- Holds a screwed-on panel or fitting at a fixed distance from the frame of a wafer etcher. Some serve as earthing points instead.
- Panels: 1.5 mm sheet with folded edges, 15 mm deep overall; one is a flat 2 mm plate. The edges touch the frame, so the inside of the panel's face is 13.5 mm from it.
- Screws: M4, through 4.5 mm holes in the sheet. They reach 4.5 to 10 mm past its inner face.
- Seats: painted steel tube, and steel or stainless sheet from 1.5 mm.
- Worst load: a keyboard tray with 100 N of hands on one front corner, 247 mm before the panel. The bracket there takes it on two of these parts 14 mm apart: 100 x 247 / 14 = 1.76 kN of pull.
- Indoor air, wiped with cleaning agents.
- Quantity: 1680 a year.

- **Length:** 13.5 mm, exactly the room behind the panel's face. The folded edge and this boss then touch together, and tightening the screw does not dent the sheet.
- **Material:** 304 stainless can be welded to both the steel and the stainless seats, and needs no paint that would insulate an earthing point.
- **Process:** turned from 12 mm bar, drilled and tapped M4 right through, and parted off. At 1680 a year that is steady work for a bar lathe, with no special tool.
- **Diameter:** 12 mm leaves a land 3.75 mm wide round the panel's 4.5 mm hole. The tray's pull gives only 1760 / (π/4 x (12² - 4²)) = 18 MPa in the body.
- **Thread:** the shortest screw still engages 4.5 mm, about six turns. The through thread lets the longest one enter without bottoming.

The part in CadQuery (millimetres):

```python
"""Panel boss."""

import cadquery as cq

T = 1.5  # all panel sheet
PANEL_DEPTH = 15


def make_sleeve(outside, inside, length):
    return cq.Workplane("XY").circle(outside / 2).circle(inside / 2).extrude(length)


result = make_sleeve(12, 4, PANEL_DEPTH - T)
```
